An operator in work gloves lifts a safety latch with two fingers, against about 20 N. Design the grip for it.

The latch is a flat steel lever, 10 mm thick. An M8 x 20 socket screw comes through it from the back and stands 10 mm proud of the front face, where your part sits. The screw's centre is about 9 mm from the lever's end and from its lower edge. Nothing may overhang those edges, because they pass close over a painted cover.

The grip is handled all day, is never oiled, and must not rust or have sharp edges. We need 100 a year.

With 9 mm to the nearest edges, the grip can be at most 18 mm across. I make it a plain 16 mm cylinder, which stays inside the lever's outline. A length of 24 mm gives two gloved fingers room, and 20 N needs no more shape than that.

It is turned from 16 mm stainless bar. Grade 303 cuts freely and needs no coating that hands would wear off. Both rims have a 1 mm chamfer, and the surface is polished.

The M8 thread is 14.5 mm deep, so the screw's 10 mm goes fully home and clamps the lever before it can bottom. The drilled hole runs to 18 mm plus its point, which leaves about 4 mm of solid metal and a closed front face.

CAD program (build123d, mm):

```python
"""Latch knob."""

from collections import namedtuple
from build123d import *

TAP_DRILL = {3: 2.5, 4: 3.3, 5: 4.2, 8: 6.8, 10: 8.5, 9.73: 8.8, 13.16: 11.8}
LEVER_D = 10
KNOB_D, KNOB_L, KNOB_THREAD = 16, 24, 12
BOTTOM = (Align.CENTER, Align.CENTER, Align.MIN)
Drilled = namedtuple("Drilled", "at along d depth tap tap_depth reamed", defaults=(0, 0, False))


def tapped(at, along, size, depth, thread):
    return Drilled(at, along, TAP_DRILL[size], depth, size, thread)


def outline(points, plane=Plane.XY):
    """A sketch through corners (x, y), or (x, y, radius) where they are rounded."""
    with BuildSketch(plane) as sketch:
        with BuildLine():
            Polyline([p[:2] for p in points], close=True)
        make_face()
        for x, y, radius in (p for p in points if len(p) == 3):
            fillet(sketch.vertices().sort_by_distance((x, y, 0))[0], radius)
    return sketch.sketch


def lathed(profile):
    """A profile of (diameter, z) revolved about Z."""
    with BuildPart() as part:
        revolve(outline([(d / 2, *rest) for d, *rest in profile], Plane.XZ), Axis.Z)
    return part.part


def drill(holes):
    """Cuts drilled and tapped holes, with their 118 degree points, into the part being built."""
    for hole in holes:
        mouth = [(hole.tap, 0), (hole.tap, hole.tap_depth), (hole.d, hole.tap_depth)] if hole.tap else [(hole.d, 0)]
        tool = lathed([(0, 0), *mouth, (hole.d, hole.depth), (0, hole.depth + 0.3 * hole.d)])
        add(Plane(hole.at, z_dir=hole.along) * tool, mode=Mode.SUBTRACT)


LATCH_KNOB_HOLE, LEVER_KNOB_HOLE = (tapped((0, 0, 0), (0, 0, 1), size, KNOB_THREAD + 6, KNOB_THREAD + 2.5) for size in (8, LEVER_D))
hole = LATCH_KNOB_HOLE

with BuildPart() as part:
    Cylinder(KNOB_D / 2, KNOB_L, align=BOTTOM)
    chamfer(part.edges().filter_by(GeomType.CIRCLE), 1)
    drill([hole])

result = part.part
```
